Eight of these hold the two upper steel plates of a mobile robot's chassis, four to a plate, 70 mm above the lower one, so 240 are needed a year. The lower plate is 10 mm thick with an M8 thread on the column's axis; each upper one is 8 mm thick with a 9 mm clear hole above it. At the tightest place a swivelling caster's opening begins 16 mm from the axis. When a drive wheel hits its stop, one column may see 400 N along its axis. The plates must stay parallel, because casters and drive wheels hang from different ones. Indoors, dry and clean.

A plain sleeve is enough: one long M8 screw passes down through both the upper plate and the column into the thread below, so the column itself needs no thread. It is turned from S235 bar, parted off, faced and zinc-plated.

The length of 70 mm is the dimension that matters, since eight equal columns keep the plates parallel. Both ends are therefore faced square.

The outside is 22 mm, which stays 5 mm clear of the caster's opening, and the bore is 9 mm. Inside the 0.5 mm edge breaks, each end bears on a ring from 10 to 21 mm, or 268 mm². A screw tightened to 15 kN presses it with 56 MPa, well under the 235 MPa yield. The 400 N from the wheel adds only 1.5 MPa.

The model, in CadQuery:

```python
"""Pillar."""

import cadquery as cq

CLEAR = {3: 3.4, 4: 4.5, 5: 5.5, 6: 6.6, 8: 9}
LEAD_IN = 0.5
BASE_Z, BASE_T = 20, 10
BASE_TOP = BASE_Z + BASE_T
CASTER_H = 100


def sleeve(bore, outside, length, edge=LEAD_IN):
    return (
        cq.Workplane("XY")
        .circle(outside / 2)
        .circle(bore / 2)
        .extrude(length)
        .faces("<Z or >Z")
        .edges()
        .chamfer(edge)
    )


def make_pillar():
    return sleeve(CLEAR[8], 22, CASTER_H - BASE_TOP)


result = make_pillar()
```
